A robot holds a tray by a handlebar that stands on a post. The tray moulding already forms the handlebar's front; this part closes it from behind and hides the steel that supports the tray.

From the middle of the grip's axis (x sideways, y toward the robot's chest, z up):
- The post's axis crosses here and leans 4° away from the chest. Both halves meet on the plane through grip and post.
- The grip is 15 mm in diameter and ends at x ±154. Fists close round it at x ±128.
- 2.9 mm screws enter from behind, rising 4° on their way in, at x ±21, z −28 and x ±84, z −1.
- The tray floor's underside is at z 8.3.
- A steel arm, 56 mm wide, runs from the post's top (z −20) up under the tray, to y 75.
- A steel socket, 25.4 mm outside, holds the uppermost 36 mm of the post. An M5 bolt, head 8.5 mm, crosses both from behind, square to the post and 14 mm below its top. It clamps through a steel sleeve, 9 mm outside, flange 12 mm.
- The chest begins at y 110.
- Worst pull: 40 N. 2,000 a year.

The visible half must match the tray's moulded front, so it is the same kind of part: injection-moulded ABS with a 2.5 mm wall. A rounded belly grows out of the handlebar's back and covers the steel arm. It is open on top, ending 0.15 mm under the tray's floor, so the tray rests on steel and not on this shell.

The four screws sit in wells of 7 mm bore, so their heads are sunk. A lip 1.5 mm high along the joint centres the two halves.

The post bolt needs more care, because ABS would creep under its clamping force. Its well is 15 mm wide and ends in a floor 2.5 mm thick, square to the bolt. A 9.8 mm hole lets the steel sleeve pass through to the post's socket, and the sleeve takes the force. The sleeve's flange only keeps the floor in place. The 40 N pull thus reaches the post through bolt and sleeve.

The part in build123d (millimetres):

```python
"""Handlebar back, from the middle of the grip's axis. It is drawn turned 4° about that axis: y, along which it leaves its mould, points toward the chest and 4° down."""

import math
from functools import cache
from build123d import *

X, Y, Z = Vector(1, 0, 0), Vector(0, 1, 0), Vector(0, 0, 1)
SIDES = (1, -1)  # the robot's left (+x), then its right


def tan(degrees):
    return math.tan(math.radians(degrees))


def paired(*points):
    """Each point and its mirror image across the middle plane."""
    return [Vector(s * p[0], *p[1:]) for p in points for s in SIDES]


def symmetric(half):
    """The whole outline of a right half that is listed from the bottom up."""
    return [*half, *((-x, y) for x, y in half[::-1] if x)]


WALL = 2.5
DRAFT = 1.5
PIN_DRAFT = 0.6
SHUT_OFF_DRAFT = 3.5
LIP_HEIGHT, LIP_PLAY = 1.5, 0.15
PLATE = 3.04
SPINE_Y = 30  # legs, shoulders and neck stand in this plane
SHOULDER_Z = 745
UPPER_ARM, UPPER_ARM_ANGLE, FOREARM, FOREARM_ANGLE = 152, 33, 150, 52
ELBOW = (-Z * UPPER_ARM).rotate(Axis.X, -UPPER_ARM_ANGLE)
FIST = ELBOW + (-Z * FOREARM).rotate(Axis.X, -FOREARM_ANGLE)
BAR_AT = Vector(0, SPINE_Y, SHOULDER_Z) + FIST
POST_LEAN = 4
DECK_Z = 110
BAR_ROWS = [(-80, 0, 14, 14, 14, 2, 2), (-70, 0, 15, 15, 15, 2, 2), (-60, 0, 17.5, 17, 16.5, 2, 2), (-50, 0, 22, 19.5, 16.5, 2, 2), (-42, 0, 29, 22, 16.5, 2, 2),
            (-34, 0, 43, 24.5, 16.5, 2, 2), (-22, 0, 72, 27, 16.5, 2.1, 2.2), (-11, 0, 104, 28, 16.5, 2.3, 2.5),
            *((z, 0, 112, front, 16.5, 2.5, 2.5) for z, front in ((0, 26.5), (4, 24.5), (7.2, 19.5), (9, 14), (10.5, 8), (13, 5.5), (20, 5)))]  # about the post's axis
BAR_HALF, BAR_TIP, GRIP_D, GRIP_END = 102, -72, 15, 154
BAR_TILT = 4  # tray and handlebar's front are one moulding, which leaves its mould forward and upward by this angle
TRAY_Z = 536
UNDER_TRAY_ROWS = [(-42, 0, 10, 6, 8, 2, 2), (-32, 0, 28, 7, 24, 2, 2.6), (-22, 0, 44, 8, 42, 2, 2.8), (-10, 0, 54, 8, 63, 2, 2.8), (3, 0, 62, 8, 84, 2, 2.8),
                   (12, 0, 66, 8, 92, 2, 2.8), (26, 0, 69, 8, 96, 2, 2.8)]
SCREW_SEATS = {2.2: (1.7, 4.8, 2.6, 5.5), 2.9: (2.3, 6, 3.4, 7), 3.5: (2.8, 7, 4, 8.4), 4.2: (3.3, 8.4, 4.6, 9.6)}
WELL_WALL, WELL_FLOOR = 1.6, 2.5
CLEAR = {3: 3.4, 4: 4.5, 5: 5.5}
CHASSIS_Z = 52
CHASSIS_TOP = CHASSIS_Z + PLATE
PILLAR = (12, CLEAR[4], 26)
BRIDGE_Z = CHASSIS_TOP + PILLAR[2]
BAR_PLACE, BAR_LEAN = Pos(BAR_AT) * Rot(-BAR_TILT, 0, 0), POST_LEAN + BAR_TILT
TRAY_FLOOR = Plane(BAR_PLACE.inverse() * Pos(0, BAR_AT.Y, TRAY_Z))
POST_WAY = Z.rotate(Axis.X, POST_LEAN)
SOCKET_D = 25.4
TRAY_ARM_Z = 505
POST_BOTTOM, POST_FOOT_AT, POST_TOP = (BAR_AT + POST_WAY * ((z - BAR_AT.Z) / POST_WAY.Z) for z in (BRIDGE_Z + PLATE, DECK_Z, TRAY_ARM_Z))
UPPER_BOLT = 14
BAR_BOLT = Vector(0, SOCKET_D / 2, -UPPER_BOLT)
BOLT_SEAT = Plane(BAR_PLACE.inverse() * Pos(POST_TOP) * Rot(POST_LEAN, 0, 0) * Pos(BAR_BOLT) * Rot(-90, 0, 0))
BOLT_SLEEVE, BOLT_WELL, BAR_SCREWS = (5.2, 9, WELL_FLOOR + 1, 12, 1), 15, paired((21, 2, -28), (84, 0, -1))


def lofted(rings, inset, spacing=None):
    """A smooth solid with flat ends through closed rings of points, moved inward by inset all over."""
    count, last, wires = len(rings[0]), len(rings) - 1, []
    for i, ring in enumerate(rings):
        before, after, points = rings[max(i - 1, 0)], rings[min(i + 1, last)], []
        end = (ring[count // 3] - ring[0]).cross(ring[2 * count // 3] - ring[0]).normalized() * (-1 if i else 1)
        for k, point in enumerate(ring):
            behind, ahead = point - ring[k - 1], ring[(k + 1) % count] - point
            inward = (after[k] - before[k]).cross(behind / behind.length**2 + ahead / ahead.length**2).normalized()
            if i in (0, last):
                inward = (inward + end) / (1 + inward.dot(end))
            points.append(point + inward * inset)
        wires.append(Wire([Edge.make_spline(points, periodic=True, parameters=spacing or list(range(count + 1)))]))
    return Solid.make_loft(wires)


def even(rows, count):
    """Rows at even steps, on curves that pass through the given ones and never overshoot them."""
    steps = [math.hypot(b[0] - a[0], max(abs(v - u) for u, v in zip(a[1:5], b[1:5]))) for a, b in zip(rows, rows[1:])]
    rates = [[(v - u) / h for u, v in zip(a, b)] for a, b, h in zip(rows, rows[1:], steps)]
    slopes = [rates[0], *([2 * p * q / (p + q) if p * q > 0 else 0 for p, q in zip(a, b)] for a, b in zip(rates, rates[1:])), rates[-1]]
    out = []
    for i in range(count):
        s, k = i * sum(steps) / (count - 1), 0
        while k < len(steps) - 1 and s > steps[k]:
            s, k = s - steps[k], k + 1
        t, h = s / steps[k], steps[k]
        out.append([(1 + 2 * t) * (1 - t) ** 2 * a + t * (1 - t) ** 2 * h * p + t * t * (3 - 2 * t) * b + t * t * (t - 1) * h * q
                    for a, b, p, q in zip(rows[k], rows[k + 1], slopes[k], slopes[k + 1])])
    return out


def oval_point(turn, fullness):
    """A point of the unit superellipse."""
    c, s = math.cos(turn), math.sin(turn)
    r = (abs(c) ** fullness + abs(s) ** fullness) ** (-1 / fullness)
    return r * c, r * s


def column(rows, inset, count, lean=0, seam=90):
    """An upright loft through oval rows. Its flanks lean in from the middle plane by the draft angle lean."""
    rings = []
    for z, y, half, front, back, full_front, full_back in even(rows, count):
        rings.append([])
        for turn in (math.radians(a) for a in range(seam, seam + 360, 10)):
            depth, fullness = (back, full_back) if math.sin(turn) > 0 else (front, full_front)
            u, v = oval_point(turn, fullness)
            rings[-1].append(Vector(u * (half - abs(v) * depth * tan(lean)), y + v * depth, z))
    return lofted(rings, inset)


def on_post(rows):
    return [(z, y - z * tan(BAR_LEAN), *sizes) for z, y, *sizes in rows]


@cache
def bar_skin(inset):
    """The winged handlebar; its flat top lies in the tray's floor."""
    with BuildPart() as skin:
        add(column(on_post(BAR_ROWS), inset, 44))
        with BuildSketch():
            Polygon(*symmetric([(BAR_HALF - inset - abs(y) * tan(DRAFT), y) for y in (-50, 0, 50)]), align=None)
        extrude(amount=100, both=True, mode=Mode.INTERSECT)
        split(bisect_by=TRAY_FLOOR.offset(-inset), keep=Keep.BOTTOM)
        Cylinder(GRIP_D / 2 - inset, 2 * (GRIP_END + 5 - inset), rotation=(0, 90, 40))
    return skin.part


@cache
def bar_back_skin(inset):
    """The same, with the belly that hides the tray's arm."""
    return bar_skin(inset) + column(on_post(UNDER_TRAY_ROWS), inset, 20)


def peg(at, way, d, length, draft=0):
    """A round peg from at along way, which widens by its draft."""
    plane = Plane(at, z_dir=way)
    return Solid.make_cone(d / 2, d / 2 + length * tan(draft), length, plane) if draft else Solid.make_cylinder(d / 2, length, plane)


def reach(solid, at, way):
    """How far it is from a point inside a solid to its surface."""
    return min(d for p, _ in solid.find_intersection_points(Axis(at, way)) if (d := (p - at).dot(way)) > 0)


@cache
def hollow(skin, wall):
    return skin(0) - skin(wall)


def add_half_shell(skin, wall, parting, joint=None, pull=None):
    """The shell on the side that the parting plane faces, with a "lip" or a "rebate" along its rim."""
    def outline(inset):
        return skin(inset) & Face.make_rect(2000, 2000, parting)

    pull = pull or parting.z_dir
    add(hollow(skin, wall))
    split(bisect_by=parting)
    if joint == "lip":
        extrude((outline(wall / 2) - outline(wall - 0.2)).faces(), LIP_HEIGHT, dir=-pull)
    elif joint == "rebate":
        extrude(outline(wall / 2 - LIP_PLAY).faces(), LIP_HEIGHT + 2 * LIP_PLAY, dir=pull, mode=Mode.SUBTRACT)


def add_wells(skin, wall, spots, way, hole, bore):
    """Wells that are open to the outside along way; their floors stand at spots."""
    lengths = [reach(skin(0), at, way) + 2 * bore for at in spots]
    add([peg(at, way, bore + 2 * WELL_WALL, length, PIN_DRAFT) & skin(wall / 2) for at, length in zip(spots, lengths)])
    add([peg(at + way * WELL_FLOOR, way, bore, length, PIN_DRAFT) for at, length in zip(spots, lengths)], mode=Mode.SUBTRACT)
    cut_holes(spots, way, hole, WELL_FLOOR)


def cut_holes(spots, way, d, depth):
    add([peg(at, way, d, depth) for at in spots], mode=Mode.SUBTRACT)


BAR_FRONT, BAR_BACK = (Plane((0, 0, 0), x_dir=X, z_dir=(Y * s).rotate(Axis.X, BAR_LEAN)) for s in (-1, 1))


def neck_tip(pull):
    return Plane((0, -BAR_TIP * tan(BAR_LEAN), BAR_TIP), z_dir=Z - pull * tan(SHUT_OFF_DRAFT))


def add_bar_half(skin, parting, joint, pull):
    add_half_shell(skin, WALL, parting, joint, pull)
    split(bisect_by=neck_tip(pull))
    for s in SIDES:
        split(bisect_by=Plane(X * s * GRIP_END, z_dir=-X * s - pull * tan(PIN_DRAFT)))


def bolt_well(d, floor):
    """The post bolt's well; its floor is square to the bolt."""
    return peg(BOLT_SEAT.origin - Y * 5, Y, d, 60, PIN_DRAFT).split(BOLT_SEAT.offset(floor))


with BuildPart() as bar:
    add_bar_half(bar_back_skin, BAR_BACK, "lip", Y)
    split(bisect_by=TRAY_FLOOR.offset(-WALL - LIP_PLAY), keep=Keep.BOTTOM)
    add_wells(bar_back_skin, WALL, BAR_SCREWS, Y, *SCREW_SEATS[2.9][2:])
    add(bolt_well(BOLT_WELL + 2 * WELL_WALL, 0) & bar_back_skin(WALL / 2))
    add([bolt_well(BOLT_WELL, WELL_FLOOR), bolt_well(BOLT_SLEEVE[1] + 0.8, -1)], mode=Mode.SUBTRACT)

result = bar.part
```
